Seven joints in a circuit breaker's linkage share one hinge pin. In each, a 12 mm thick eye or tongue swings between two outer cheeks.

- Bores: 10 mm, with sharp edges. In three joints the tongue has a slot 11.2 mm wide instead.
- Width over the cheeks: 20.5 mm nominal. Some cheeks are castings and vary by a few tenths.
- Goes in from one side only, and is secured by hand from the other.
- Highest steady load: 1,000 N, from a contact spring's preload while the breaker is open. In the three slotted joints the pin also strikes the end of a slot at each opening.
- Swings through part of a turn, 10,000 times, without service or fresh grease.
- Dry SF6 at outdoor temperatures.
- 8,400 pins a year.

Strength is not what sizes this pin. Sheared at two places, it sees 1,000 / (2 x 78 mm²) = 6 N/mm². Wear and the blows in the slots matter more, with no grease to come, so it needs a hard skin over a tough core. That is why I use 16MnCr5, case-hardened and ground. At 8,400 a year the head is upset cold, which wastes far less steel than turning it from 15 mm bar.

The shank is 9.96 mm, for 0.04 mm of running clearance in the 10 mm bores. A head of 15 x 2.5 mm stops it on one side, and an E-clip in an 8 mm groove on the other. The groove begins 21 mm from the head, so the 20.5 mm stack has 0.5 mm of end play to take up the castings' widths.

A fillet under the head would ride on the bores' sharp edges. It is therefore sunk into the head as a round groove 0.6 mm deep, so that the head seats flat. The groove's mean diameter is 11 mm, so that it cuts 0.08 mm into the shank and leaves no inside corner. At 11.4 mm it would miss the shank by 0.12 mm and leave a sharp corner there, which can crack in hardening and which a grinding wheel can't finish cleanly.

CAD program (FreeCAD, mm):

```python
"""Short pin."""

import FreeCAD as App
import Part
from FreeCAD import Vector

PIN_D = 10
PIN_PLAY = 0.5
LEVER_WIDE = 20.5
PIN_HEAD = (15, 2.5)
PIN_FILLET = 0.6
RUN = 0.04
CLIPS = {4: (9, 0.7), 8: (16, 1), 9: (18.5, 1.1), 12: (23, 1.3)}  # by groove: outside, thickness


def turn(*points):
    """Revolves (radius, z) points about z."""
    corners = [Vector(r, 0, z) for r, z in points]
    face = Part.Face(Part.makePolygon(corners + corners[:1]))
    return face.revolve(Vector(0, 0, 0), Vector(0, 0, 1), 360)


def shaft(start, *steps, bore=0, edge=0.0):
    """A stepped round from z = start; each step is (diameter, the z at which it ends)."""
    points, z = [], start
    for d, end in steps:
        points += [(d / 2, z), (d / 2, end)]
        z = end
    if edge:
        first, last = points[0][0], points[-1][0]
        points = [(first - edge, start), (first, start + edge), *points[1:-1], (last, z - edge), (last - edge, z)]
    return turn((bore / 2, start), *points, (bore / 2, z))


grip = LEVER_WIDE
stock = 0.0

d, head, groove = PIN_D - RUN + 2 * stock, PIN_HEAD, grip + PIN_PLAY
part = shaft(-head[1], (head[0], 0), (d, groove), (8, groove + CLIPS[8][1] + 0.05), (d, groove + 3), edge=0.5)
if not stock:  # a round groove sunk in the head, in place of a fillet; it cuts 0.08 into the shank, so that no inside corner is left
    part = part.cut(Part.makeTorus(PIN_D / 2 + PIN_FILLET - 0.1, PIN_FILLET))

result = part
Part.show(result)
```
